A flat thrust bearing has thirty needle rollers lying radially between two raceways. This part spaces them, keeps them radial and makes the set one unit. Heights are from the plane of the roller axes, radii from the bearing axis.

- Rollers: 1.990 to 2.000 mm diameter, 4.62 to 4.80 mm long, centred at radius 17.25 mm, every 12 degrees. They must turn freely.
- Raceways at +1.0 and -1.0 mm; the part must never carry thrust.
- Runs on a 25 h8 shaft: bore 25.04 to 25.25 mm.
- Outside diameter 41.48 to 41.87 mm, in a rough 43 mm recess that it must not touch.
- Rollers go in after the part is finished, and must stay in when it is shaken on either face.
- Turns at up to 3,750 rpm either way, half the shaft's 7,500 rpm; each roller then pulls outward with 0.3 N.
- Gear oil, -40 to +120 °C, passing from bore to outside.
- Mass up to 3.4 g.
- 500,000 a year.

Holding a roller from above and below with one piece calls for metal on both sides of its axis. A 0.32 mm DC01 strip pressed into waves, 1.7 mm high, does that and leaves 0.15 mm to each raceway.

Each pocket is pierced straight through after forming, so that forming cannot stretch it. It is 1.90 mm wide on the crests and 1.91 in the valley, which makes tabs, and 2.09 on the sloping webs, which guide the roller at axis height. Rollers snap in past the valley tabs, where the bars spring most easily. Carbonitriding gives a hard skin over a tough core.

The rim is doubled back. Its inner leg stops a tipped roller at about 19.9 mm radius, while the 1.1 mm crest tabs still cover the other end; the outer leg sets the 41.7 mm outside. An oil groove's web stops rollers inward, and an upright bore wall runs on the shaft.

The model, in build123d:

```python
"""Cage."""

from math import radians, tan
from build123d import *

ROLLER_D = 2
ROLLER_L = 4.8
ROLLERS = 30
PITCH_R = 17.25
BORE_D = 25.15  # ISO 3031: 25 E12, runs on a 25 h8 shaft
OUTSIDE_D = 41.7  # ISO 3031: 42 c13
SHEET = 0.32  # strip thickness
CAGE_H = 1.7
LEVEL = (CAGE_H - SHEET) / 2  # middle of the sheet on the crests
BEND_R = 0.2  # inside
LIP_H = 1.4  # wall round the bore
LIP_TOP = LIP_H - CAGE_H / 2
GROOVE_R = 14.3  # middle of the web between oil groove and inner crest
VALLEY_W = 2  # between the middles of the two guide webs
WEB_SLOPE = 8
RIM_H = 1.5  # outer leg of the hem
RIM_TOP = RIM_H - CAGE_H / 2
SEAM = SHEET  # an open hem: the press keeps a nose one sheet thick in the seam
SKIRT_SLOPE = 3  # inner leg of the hem: draft for that nose; it also stops a roller that tips outward
EDGE_R = 0.1  # on the cut edges of bore wall and rim
POCKET_L = ROLLER_L + 0.15
GUIDE_W = ROLLER_D + 0.09
CREST_GAP = ROLLER_D - 0.1
VALLEY_GAP = ROLLER_D - 0.09  # the bars twist and spring aside at mid-span to let the roller in
CREST_TAB_L = 1.1  # still covers the shortest roller when that tips and slides under the far ring
VALLEY_TAB_L = 1.2  # pair of tabs under the roller
TAB_RAMP = 0.15
POCKET_CORNER = 0.25  # eases the roots of the bars, which the snap strains most


def pocket_corners():
    """One pocket about its centre, x outward: three tabs and two guide edges a side."""
    end, valley = POCKET_L / 2, VALLEY_TAB_L / 2
    crest = end - CREST_TAB_L
    quarter = [(end, CREST_GAP / 2), (crest, CREST_GAP / 2), (crest - TAB_RAMP, GUIDE_W / 2),
               (valley + TAB_RAMP, GUIDE_W / 2), (valley, VALLEY_GAP / 2)]
    side = quarter + [(-x, y) for x, y in reversed(quarter)]
    return side + [(-x, -y) for x, y in side]


def cage_section(rim_open=0):
    """Radial section, z = 0 at the rollers' axes: bore wall, groove, crest, valley, crest, skirt, doubled rim.
    Before it is hemmed, the rim's outer leg leans outward by rim_open degrees."""
    lean = LEVEL * tan(radians(WEB_SLOPE))
    lip_r, rim_r = (BORE_D + SHEET) / 2, (OUTSIDE_D - SHEET) / 2
    web_in, web_out = PITCH_R - VALLEY_W / 2, PITCH_R + VALLEY_W / 2
    fold_r = (SHEET + SEAM) / 2
    fold_z = fold_r - LEVEL
    with BuildSketch(Plane.XZ) as section:
        with BuildLine():
            # fold under the rim
            fold = CenterArc((rim_r - fold_r, fold_z), fold_r, 180 + SKIRT_SLOPE, 180 - SKIRT_SLOPE - rim_open)
            rim = PolarLine(fold @ 1, RIM_TOP - fold_z + fold_r * radians(rim_open), 90 - rim_open)
            foot = fold @ 0
            waves = FilletPolyline(
                (lip_r, LIP_TOP), (lip_r, -LEVEL),
                (GROOVE_R - lean, -LEVEL), (GROOVE_R + lean, LEVEL),
                (web_in - lean, LEVEL), (web_in + lean, -LEVEL),
                (web_out - lean, -LEVEL), (web_out + lean, LEVEL),
                (foot.X - (LEVEL - foot.Y) * tan(radians(SKIRT_SLOPE)), LEVEL), foot,
                radius=BEND_R + SHEET / 2)
        trace(line_width=SHEET)
        if not rim_open:  # the hemming stroke coins both cut edges round
            for cut_edge in (waves @ 0, rim @ 1):
                fillet(section.vertices().sort_by_distance(cut_edge)[:2], EDGE_R)
    return section.sketch


section = cage_section()
with BuildPart() as cage:
    revolve(section, Axis.Z)
    with BuildSketch() as pockets:
        with PolarLocations(PITCH_R, ROLLERS):
            Polygon(*pocket_corners(), align=None)
        fillet(pockets.vertices(), POCKET_CORNER)
    extrude(amount=CAGE_H, both=True, mode=Mode.SUBTRACT)

result = cage.part
```
